Two equal doors close the front of a machine cabinet, hinged at opposite sides. This is the leaf for both.
- They share an opening 951.2 mm wide and 598.4 mm high, and lie flush with the frame.
- Each turns on two 6 mm shoulder screws, top and bottom. Their axis is 20.4 mm from the side tube and 10 mm behind the front face.
- A 2.4 mm washer carries the leaf at the bottom, and the same gap is left at the top.
- It must open to 132° without touching the tube, whose corners are rounded to 4 mm.
- A magnetic catch of 4 kg meets the leaf 20 mm behind its face, near the top of the free side. It pulls on a 40 × 14 mm steel strike, welded on under the top return and flush with its rear edge.
- A snap-in pull needs a cut-out of 35 × 102 mm.
- Make 240 a year.

Two leaves with 2.4 mm gaps beside and between them come out 472 mm wide. The same gaps above and below leave 593.6 mm of height.

I use 1.21 mm DC01, laser cut and folded on all four edges. The returns are 20 mm deep, which reaches the catch and stiffens a leaf of about 3 kg.

The 6.5 mm pivot holes go through the top and bottom returns, 19 mm from the hinged edge and 10 mm behind the face. That puts the axis 21.4 mm from the tube, 1 mm further than the brief has it. In opening, the folded front corner swings past the tube. Its 2.42 mm outside radius brings its reach down to 18.23 + 2.42 = 20.65 mm, so it clears the tube by 0.75 mm. A square corner would reach 21.5 mm and rub.

Fully open, the leaf needs that extra millimetre. With the axis at 20.4 mm, the centre of the tube's rounded corner would lie 24.4 mm beside it and 6 mm in front of it. Square to the leaf at 132°, the tube would then be 24.4 × sin 132° + 6 × cos 132° − 4 = 10.1 mm from the axis, and the leaf's face is 10 mm from it. The 0.1 mm between them is less than the paint and the 0.25 mm of play in the pivot holes can take up, so the leaf could rub. With the axis at 21.4 mm, the tube is 25.4 × sin 132° + 6 × cos 132° − 4 = 10.9 mm from it, which leaves 0.9 mm.

The screws' threads are in the frame, so I ask its designer to move them 1 mm too, to 21.4 mm from the side tube. Leaf and frame must change together: on an axis at 20.4 mm, this leaf's folded corner would rub.

The pull's cut-out is at mid-height, centred 57 mm from the free edge.

The part in CadQuery (millimetres):

```python
"""Wide door. Its face lies on z = 0, its pivots at -x."""

import cadquery as cq

SKIN = 1.21
RELIEF = 0.3  # between a bend zone and the edge beside it
HEIGHT = 700
TUBE = 50.8
BAY_H = HEIGHT - 2 * TUBE
DOOR_W, DOOR_GAP, RETURN = 472, 2.4, 20
DOOR_H = BAY_H - 2 * DOOR_GAP
PIVOT_IN = 19  # keeps the open leaf's face off the tube's rounded corner
PIVOT_Y = 10
PIVOT_HOLE = 6.5
PULL_IN = 57
PULL_CUT = (35, 102)


def folded(span, length, deep, t):
    """A channel along y with its outer face on z = 0, bent with an inside radius of one thickness."""
    inside = (
        cq.Workplane("XY", origin=(0, 0, t))
        .rect(span - 2 * t, length)
        .extrude(deep - t)
        .edges("|Y and <Z")
        .fillet(t)
    )
    return (
        cq.Workplane("XY")
        .rect(span, length)
        .extrude(deep)
        .edges("|Y and <Z")
        .fillet(2 * t)
        .cut(inside)
    )


def pan(wide, high, deep, t):
    """A sheet with its outer face on z = 0 and four returns folded up."""
    short = 4 * t + 2 * RELIEF
    sides = folded(wide, high - short, deep, t)
    ends = folded(high, wide - short, deep, t).rotate((0, 0, 0), (0, 0, 1), 90)
    return sides.union(ends)


wide = DOOR_W

pull = (
    cq.Workplane("XY")
    .center(wide / 2 - PULL_IN, 0)
    .rect(*PULL_CUT)
    .extrude(SKIN)
)
pivots = (
    cq.Workplane("XZ")
    .center(PIVOT_IN - wide / 2, PIVOT_Y)
    .circle(PIVOT_HOLE / 2)
    .extrude(DOOR_H, both=True)
)

door = pan(wide, DOOR_H, RETURN, SKIN).cut(pull).cut(pivots)

result = door
```
